This part presses a grid pipe up into a hook. Heights are measured from the face where its thrust washer bears, along the axis of the screw that pushes it.

- Grip pipes of 25 to 55 mm lying square to the axis, and centre them on it.
- Sit loosely on a 6 mm screw tip, which turns. The washer is 12 mm across. A screw head of 7.6 mm diameter and 2.2 mm height keeps the part on, 0.3 mm above it, and must never touch the pipe.
- A flat wall 29 mm behind the axis can stop the part turning.
- With a 25 mm pipe held, the hook's roof is 4.6 mm above the pipe's centre and meets that wall in an 8.5 mm radius. In front, a lip falls at 54° from a point 20.5 mm out and 2.6 mm above that centre.
- Thrust 4.4 kN.
- Dull black; knocks in transport; 3,000 a year.

A bent plate does this job: 4 mm S355, laser cut, formed in one stroke, pierced afterwards and powder coated. One thickness throughout suits the press.

The V opens 130° and is 38 mm wide along the pipe. A round seat is pressed into its middle, so the screw head sits below the V. A 25 mm pipe still clears the head by 0.8 mm.

The rear leg is longer than the front one and ends 28.6 mm behind the axis. Its straight edge runs 0.4 mm from the wall, which stops the jaw turning with the screw. The front leg's upper edge ends 22.5 mm out and clears the lip by about 1.8 mm on the smallest pipe. The hole is 6.3 mm, for free turning.

Bending is worst on a 55 mm pipe, which bears furthest out, 11.6 mm from the axis. The pressed seat stiffens the middle, where the hole is. The jaw is to be proof loaded at 4.4 kN.

The model, in FreeCAD:

```python
"""Jaw."""

import FreeCAD as App
import Part
from FreeCAD import Vector
from math import cos, radians, sin, tan

SPINE_U = -29
JAW_T, JAW_W, JAW_SLOPE, JAW_BEND_R, JAW_VEE, JAW_CORNER_R = 4, 38, 25, 8, 6, 2
JAW_FRONT, JAW_REAR, JAW_GAP = 22.5, 27, 0.4  # the rear leg runs along the spine
JAW_DISH_R, JAW_DISH_SLOPE = 6, 60
JAW_FLAT_R, JAW_HOLE = 5.2, 6.3


def jaw_form(depth, reach=40):
    """All that lies above one face of the jaw: the lower at depth 0, the upper at JAW_T."""
    slope, dish = radians(JAW_SLOPE), radians(JAW_DISH_SLOPE)
    apex = JAW_VEE - (JAW_T - depth) / cos(slope)
    bend_r = JAW_BEND_R + JAW_T - depth
    bend_z = apex + bend_r / cos(slope)
    left = Vector(-bend_r * sin(slope), -reach, bend_z - bend_r * cos(slope))
    right = Vector(bend_r * sin(slope), -reach, bend_z - bend_r * cos(slope))
    bend = Part.Arc(left, Vector(0, -reach, bend_z - bend_r), right).toShape()
    sides = Part.makePolygon([
        right,
        Vector(reach, -reach, apex + reach * tan(slope)),
        Vector(reach, -reach, 30),
        Vector(-reach, -reach, 30),
        Vector(-reach, -reach, apex + reach * tan(slope)),
        left,
    ])
    vee = Part.Face(Part.Wire([bend] + sides.Edges)).extrude(Vector(0, 2 * reach, 0))

    dish_r = JAW_DISH_R - depth
    corner = JAW_FLAT_R + dish_r * tan(dish / 2)
    inner = Vector(JAW_FLAT_R, 0, depth)
    middle = Vector(JAW_FLAT_R + dish_r * sin(dish / 2), 0, depth + dish_r * (1 - cos(dish / 2)))
    outer = Vector(JAW_FLAT_R + dish_r * sin(dish), 0, depth + dish_r * (1 - cos(dish)))
    curve = Part.Arc(inner, middle, outer).toShape()
    sides = Part.makePolygon([
        outer,
        Vector(corner + 20 / tan(dish), 0, depth + 20),
        Vector(0, 0, depth + 20),
        Vector(0, 0, depth),
        inner,
    ])
    bowl = Part.Face(Part.Wire([curve] + sides.Edges)).revolve(Vector(0, 0, 0), Vector(0, 0, 1), 360)
    return vee.fuse(bowl).removeSplitter()


FRONT_LEG, REAR_LEG = (reach / cos(radians(JAW_SLOPE)) for reach in (JAW_FRONT, JAW_REAR))

lower, upper = jaw_form(0), jaw_form(JAW_T)
front, rear = JAW_FRONT + JAW_T * sin(radians(JAW_SLOPE)) - 0.1, SPINE_U + JAW_GAP
jaw = Part.makeBox(front - rear, JAW_W, REAR_LEG, Vector(rear, -JAW_W / 2, 0))
jaw = jaw.makeFillet(JAW_CORNER_R, [e for e in jaw.Edges if e.BoundBox.ZLength > 1])
jaw = jaw.common(lower).cut(upper)
for side, leg in (1, FRONT_LEG), (-1, REAR_LEG):
    along = Vector(side * cos(radians(JAW_SLOPE)), 0, sin(radians(JAW_SLOPE)))
    beyond = Part.makeBox(100, 100, 20, Vector(-50, -50, leg))
    beyond.Placement = App.Placement(Vector(0, 0, JAW_VEE), App.Rotation(Vector(0, 0, 1), along))
    jaw = jaw.cut(beyond)

hole = Part.makeCylinder(JAW_HOLE / 2, JAW_T + 2, Vector(0, 0, -1))
result = jaw.cut(hole).removeSplitter()
Part.show(result)
```
